Lower half of a toy car's jump mechanism frame. Datum: middle of the axle, y rearward, z up.
- Cover meets it at z = -4, the plane of two 6 mm rods at x = ±16, which slide along y and leave at y = 49. Its 1.7 mm tapping screws stand at (0, -5.5) and (0, 29), its holes for 2 mm pegs at (7, -7) and (-7.5, 33).
- Springs, 9 mm across, enter from the front and bear on 1.5 mm cross pins at y = -25.65, 48 N each. Buffers, 9.2 mm across, end at y = 42.5; a shot in the air puts about 650 N on each.
- Cam shaft, 4.9 mm, upright at (0, 17), pulled with 96 N at z = 6.3.
- Gear pins, upright: 1.5 mm at (11.15, -20.8) and (-0.1, -15.6), 2 mm at (-9.8, -2.25). The last mesh carries up to 125 N, in a stall.
- Motor, 15.5 mm with flats 12 mm apart, upright at (0, -24), face at z = -9.4.
- Gears turn below: 19.7, 21.3 and 28.7 mm across on the three pins in turn, 36.2 mm on the cam shaft. They reach up to z = -11, -13.5, -10.8 and -11 in the same order.
- Gear cover below meets at z = -10.6, with 1.7 mm tapping screws at (0, -33), (0, 39.2) and (-28.4, 0).
- Body posts at z = -4.8: (±26.3, -11.5), (±8.2, 44.5).
- 100,000 a year.

Springs, cam and gears pull against each other, so one stiff piece should hold them all. The seam lies in the rods' plane: the half cylinders, guides and motor seat then draw straight, and the moulding needs no slides. PA6 takes the shock of a shot in the air and runs well, greased, against the cam shaft.

The cylinders have a 9.8 mm bore and 0.8 mm walls, with 1.9 mm end walls behind the buffers. The cam shaft runs in a land at the lower end of its post, as far from the pull as this half allows.

The gear pins are pressed into bosses. Thin ribs join the cam's post to the second and third pins, and those pins to each other, so that 125 N at the teeth does not spread the axes. The gear room's wall is 0.65 mm.

The part in FreeCAD (millimetres):

```python
"""Frame base. The three gear pins are pressed into it. The bosses for the gear cover's three screws enter that cover by 1 mm, the second pin's boss by 2.7 mm; PAN in the names is that cover."""

import math
import FreeCAD as App
import Part
from FreeCAD import Vector

DRAFT, PIN_DRAFT, SHUT_DRAFT = 1, 0.6, 3  # the last where steel shuts on steel
CASE_WALL = 0.8
PAN_WALL = 0.65
SIDES = (1, -1)  # left, right
SMALL_PILOT = 1.35
SMALL_BOSS = 3.6
LARGE_HOLE = 2.2
LARGE_BOSS = 4
PILOT_DEPTH = 5.6
PINION = 10
SHIFT = 0.35
ROD_X = 16
ROD_Z = -4
ROD_D = 6
SLIDE_PLAY = 0.25
FRAME_REAR = 49
CYLINDER_D = 9.8
END_WALL = 2
YOKE_T = 1.2
SPRING_FITTED = 55.5
SPRING_SEAT = -23.5
SEAT_T = 1.4
SEAT_PIN = (1.5, 12)
SEAT_PIN_Y = SPRING_SEAT - SEAT_T - SEAT_PIN[0] / 2
SEAT_PINS = [(s * ROD_X, SEAT_PIN_Y) for s in SIDES]
PISTON_Y = SPRING_SEAT + SPRING_FITTED
PISTON_T = 2.5
BUFFER_T = 8
CYLINDER_FRONT, CYLINDER_END = SEAT_PIN_Y - 2.3, PISTON_Y + PISTON_T + BUFFER_T
CAM_AT = (0, 17)
CAM_SHAFT_D = 5
CAM_RELIEF = {1: 2.5, -1: 4}
JUMP_STAGES = [(0.4, 48), (0.4, 52), (0.5, 56), (0.8, 44)]  # module, teeth of the wheel
JUMP_LEVELS = [(-13, -11), (-16, -13.5), (-21.4, -18), (-17.5, -11)]
JUMP_PINS, PIN_GRIP = [(1.5, 12, -18.6), (1.5, 16, -23.4), (2, 18, -23.4)], 0.05  # diameter, length, lower end
JUMP_MOTOR_AT = (0, -24)
JUMP_MOTOR = (15.5, 12, 27)
JUMP_MOTOR_Z = -9.4
JUMP_FIRST_ANGLE, JUMP_THIRD_ANGLE = 16, -117
PAN_TOP, PAN_FLOOR, PAN_MARGIN, PAN_PILOT = -10.6, -21.9, 0.7, 1
PAN_SCREWS, FRAME_SCREWS, FRAME_PEGS = [(0, -33), (0, 39.2), (-28.4, 0)], [(0, -5.5), (0, 29)], [(7, -7), (-7.5, 33)]
BASE_RIBS = (0, 90, 180)  # headings from the cam
BUFFER_WINDOW = (35.5, 41.5)
MOUNT_SCREWS = [(26.3, -11.5), (-26.3, -11.5), (8.2, 44.5), (-8.2, 44.5)]


def third_corner(a, to_a, b, to_b):
    """The place at these distances from a and b, to the right of the way from a to b."""
    way = Vector(*b) - Vector(*a)
    length = way.Length
    along = (to_a**2 - to_b**2 + length**2) / (2 * length)
    place = Vector(*a) + way * (along / length) + Vector(way.y, -way.x, 0) * (math.sqrt(to_a**2 - along**2) / length)
    return place.x, place.y


def polar(radius, angle, about=(0, 0)):
    return about[0] + radius * math.cos(math.radians(angle)), about[1] + radius * math.sin(math.radians(angle))


def heading_of(start, end):
    return math.degrees(math.atan2(end[1] - start[1], end[0] - start[0]))


JUMP_CENTRES = [module * (PINION + teeth) / 2 for module, teeth in JUMP_STAGES]
JUMP_THIRD = polar(JUMP_CENTRES[3], JUMP_THIRD_ANGLE, CAM_AT)
JUMP_FIRST = polar(JUMP_CENTRES[0], JUMP_FIRST_ANGLE, JUMP_MOTOR_AT)
JUMP_AXES = [JUMP_MOTOR_AT, JUMP_FIRST, third_corner(JUMP_THIRD, JUMP_CENTRES[2], JUMP_FIRST, JUMP_CENTRES[1]), JUMP_THIRD, CAM_AT]
JUMP_ROOMS = [4.5] + [module * (teeth / 2 + 1 - SHIFT) + PAN_MARGIN for module, teeth in JUMP_STAGES]


def slope(height, draft=DRAFT):
    return abs(height) * math.tan(math.radians(draft))


def grown(points, by):
    """A polygon with each side moved out."""
    corners = [Vector(*point) for point in points]
    sides = list(zip(corners, corners[1:] + corners[:1]))
    turn = math.copysign(1, sum(a.cross(b).z for a, b in sides))
    outward = [(b - a).cross(Vector(0, 0, turn)).normalize() for a, b in sides]
    return [c + (m + n) * (by / (1 + m.dot(n))) for c, m, n in zip(corners, outward[-1:] + outward, outward)]


def prism(points, z0, z1, draft=DRAFT):
    """A polygon at z0, drawn to z1; its sides lean in by the draft."""
    corners, top = ([c + Vector(0, 0, z) for c in grown(points, by)] for z, by in ((z0, 0), (z1, -slope(z1 - z0, draft))))
    sides = [[corners[k - 1], corners[k], top[k], top[k - 1]] for k in range(len(top))]
    faces = [Part.Face(Part.makePolygon(loop + loop[:1])) for loop in (corners, top, *sides)]
    return Part.Solid(Part.Shell(faces))


def block(x0, x1, y0, y1, z0, z1, draft=DRAFT):
    return prism([(x0, y0), (x1, y0), (x1, y1), (x0, y1)], z0, z1, draft)


def boss(d, z0, z1, draft=PIN_DRAFT, at=(0, 0)):
    """A round post or hole, d across at z0, that narrows toward z1."""
    height = abs(z1 - z0)
    if draft:
        start, end = d / 2, d / 2 - slope(height, draft)
        post = Part.makeCone(start, end, height) if z1 > z0 else Part.makeCone(end, start, height)
    else:
        post = Part.makeCylinder(d / 2, height)
    post.Placement = App.Placement(Vector(at[0], at[1], min(z0, z1)), App.Rotation(Vector(0, 0, 1), heading_of((0, 0), (0.8, 0.6))))
    return post


def lead_in(d, mouth, toward, size=0.3, at=(0, 0)):
    """The chamfer at the mouth of a bore."""
    return boss(d + 2 * size, mouth, mouth + math.copysign(size + 0.1, toward - mouth), 45, at)


def along_slide(shape, x, y):
    """A round shape laid along the slide, its seam on top."""
    turn = App.Rotation(Vector(1, 0, 0), -90) * App.Rotation(Vector(0, 0, 1), -90)
    shape.Placement = App.Placement(Vector(x, y, ROD_Z), turn)
    return shape


def rod(d, x, y0, y1):
    return along_slide(Part.makeCylinder(d / 2, y1 - y0), x, y0)


def half_pipe(d, x, y0, y1, side, draft=DRAFT):
    """The upper or lower half of a cylinder along the slide, its ends drafted."""
    return rod(d, x, y0 - 1, y1 + 1).common(block(x - d, x + d, y0, y1, ROD_Z, ROD_Z + side * d, draft)).Solids[0]


def flatted(size, grow, z0, z1, draft, at=(0, 0)):
    """The outline of a can motor: a circle with two flats."""
    flats = block(at[0] - 20, at[0] + 20, at[1] - size[1] / 2 - grow, at[1] + size[1] / 2 + grow, z0, z1, draft)
    return boss(size[0] + 2 * grow, z0, z1, draft, at).common(flats).Solids[0]


MOTOR_FRONT = JUMP_MOTOR_AT[1] - JUMP_MOTOR[1] / 2 - 0.3 - YOKE_T


def frame_half(side):
    """Flange, half cylinders and rod guides, on one side of the rods' plane."""
    face, outer = ROD_Z + side * CASE_WALL, CYLINDER_D + 2 * CASE_WALL
    left = [(6.6, MOTOR_FRONT), (ROD_X - outer / 2 + 0.5, SPRING_SEAT - 2), (ROD_X, SPRING_SEAT - 2), (ROD_X, FRAME_REAR)]
    flange = prism(left + [(-x, y) for x, y in left[::-1]], ROD_Z, face)
    parts = []
    for s in SIDES:
        parts.append(half_pipe(outer, s * ROD_X, CYLINDER_FRONT, CYLINDER_END + END_WALL, side))
        parts.append(half_pipe(ROD_D + SLIDE_PLAY + 2.2, s * ROD_X, CYLINDER_END, FRAME_REAR, side))
        parts.append(boss(SEAT_PIN[0] + 2.2, ROD_Z, ROD_Z + side * SEAT_PIN[1] / 2, at=(s * ROD_X, SEAT_PIN_Y)))
    for x, y in MOUNT_SCREWS[:2]:
        parts.append(boss(LARGE_BOSS + 1, ROD_Z, face, at=(x, y)))
        parts.append(block(math.copysign(ROD_X, x), x, y - 2.4, y + 2.4, ROD_Z, face))
    return flange.fuse(parts)


def spring_bores(side):
    """Open in front, where the springs go in once the frame is shut."""
    bores = []
    for s in SIDES:
        bores.append(half_pipe(CYLINDER_D, s * ROD_X, CYLINDER_FRONT - 1, CYLINDER_END + 0.1, side))
        bores.append(along_slide(Part.makeCone(CYLINDER_D / 2 + 0.3, CYLINDER_D / 2 - 0.1, 0.8), s * ROD_X, CYLINDER_FRONT - 0.1))
    return bores


def guide_bores(end=FRAME_REAR + 1):
    return [rod(ROD_D + SLIDE_PLAY, s * ROD_X, CYLINDER_END - 1, end) for s in SIDES]


def cylinder_windows(side, y0, y1):
    return [block(s * ROD_X - 2.3, s * ROD_X + 2.3, y0, y1, ROD_Z, ROD_Z + side * 7, -DRAFT) for s in SIDES]


def cam_relief(side):
    """The cam shaft runs, greased, on a land at the outer end of each half."""
    end = ROD_Z + side * CAM_RELIEF[side]
    return [boss(CAM_SHAFT_D + 0.7, ROD_Z, end, DRAFT, CAM_AT), lead_in(CAM_SHAFT_D, end, end + side, 0.2, CAM_AT)]


def frame_bores(side):
    return [*spring_bores(side), *guide_bores(), *cylinder_windows(side, *BUFFER_WINDOW), boss(CAM_SHAFT_D, -15, 6, 0, CAM_AT), *cam_relief(side),
            *(boss(LARGE_HOLE, ROD_Z - 2, ROD_Z + 2, 0, at) for at in MOUNT_SCREWS)]


def gear_rooms(grow, z0, z1, draft):
    first, *rest = [boss(2 * (radius + grow), z0, z1, draft, at) for radius, at in zip(JUMP_ROOMS, JUMP_AXES)]
    return first.fuse([*rest, boss(12 + 2 * grow, z0, z1, draft, (5, -3))])


def spring_way(grow=0):
    """The step in the roof of the first gear's room, over which the left spring goes in."""
    return block(ROD_X - CYLINDER_D / 2 - 0.5 - grow, 30, -45, CYLINDER_FRONT + 0.5 + grow, ROD_Z + 1, ROD_Z - CYLINDER_D / 2 - 0.4 - grow, SHUT_DRAFT)


def ear(at, toward, length, width, z0, z1, draft):
    """A web from a screw's boss toward a place."""
    web = block(0, length, -width / 2, width / 2, z0, z1, draft)
    web.Placement = App.Placement(Vector(at[0], at[1], 0), App.Rotation(Vector(0, 0, 1), heading_of(at, toward)))
    return web


under = ROD_Z - CASE_WALL
inside = ROD_Z - CASE_WALL / 2  # posts and ribs below the roof end within it
pin_mouths = (PAN_TOP - 0.2, JUMP_LEVELS[1][1] + 0.2, PAN_TOP)

base = gear_rooms(PAN_WALL, PAN_TOP, ROD_Z, -PIN_DRAFT)
base = base.cut(gear_rooms(0, PAN_TOP, under, PIN_DRAFT).cut(spring_way(CASE_WALL)))
base = base.fuse(frame_half(-1))
base = base.cut(spring_way())
base = base.fuse(flatted(JUMP_MOTOR, 0.3 + CASE_WALL, ROD_Z, PAN_TOP, DRAFT, JUMP_MOTOR_AT))
posts = [boss(CAM_SHAFT_D + 3, PAN_TOP - 0.2, inside, -DRAFT, CAM_AT)]
for (d, _, _), at, end in zip(JUMP_PINS, JUMP_AXES[1:4], pin_mouths):
    posts.append(boss(d + 2, end, inside, -PIN_DRAFT, at))
posts += [boss(SMALL_BOSS, PAN_TOP - PAN_PILOT, ROD_Z, -PIN_DRAFT, at) for at in PAN_SCREWS]
posts += [boss(SMALL_BOSS, ROD_Z - PILOT_DEPTH - 0.3, inside, -DRAFT, at) for at in FRAME_SCREWS]
base = base.fuse(posts)
base = base.fuse([ear(at, toward, 3.1, 1.6, PAN_TOP, ROD_Z, -DRAFT)
                  for at, toward in zip([*PAN_SCREWS, JUMP_FIRST], (JUMP_MOTOR_AT, CAM_AT, JUMP_THIRD, JUMP_MOTOR_AT))])
second, wall = JUMP_AXES[2], PAN_WALL / 2
ribs = [*((CAM_AT, polar(JUMP_ROOMS[4] + wall, heading, CAM_AT)) for heading in BASE_RIBS), (CAM_AT, JUMP_THIRD), (CAM_AT, second), (JUMP_THIRD, second),
        (JUMP_THIRD, polar(JUMP_ROOMS[3] + wall, 150, JUMP_THIRD))]
base = base.fuse([ear(start, end, math.dist(start, end), PAN_WALL, PAN_TOP + 0.3, inside, -PIN_DRAFT) for start, end in ribs])  # they keep the last two axes apart and upright
base = base.fuse([boss(2, ROD_Z, ROD_Z + 1.3, 3, at) for at in FRAME_PEGS])
base = base.cut([*frame_bores(-1), *(boss(SEAT_PIN[0] - PIN_GRIP, ROD_Z, ROD_Z - 7, 0, at) for at in SEAT_PINS)])
base = base.cut([flatted(JUMP_MOTOR, 0.05, JUMP_MOTOR_Z, ROD_Z + 1, -PIN_DRAFT, JUMP_MOTOR_AT), boss(4.9, PAN_TOP - 1, ROD_Z, 0, JUMP_MOTOR_AT)])
bores = []
for (d, length, end), at, mouth in zip(JUMP_PINS, JUMP_AXES[1:4], pin_mouths):
    bores += [boss(d - PIN_GRIP, PAN_FLOOR, end + length, 0, at), lead_in(d, mouth, ROD_Z, 0.2, at)]
bores += [boss(SMALL_PILOT, PAN_TOP - PAN_PILOT, PAN_TOP - PAN_PILOT + PILOT_DEPTH, at=at) for at in PAN_SCREWS]
bores += [boss(SMALL_PILOT, ROD_Z, ROD_Z - PILOT_DEPTH + 0.6, at=at) for at in FRAME_SCREWS]
base = base.cut(bores)

result = base.removeSplitter()
Part.show(result)
```
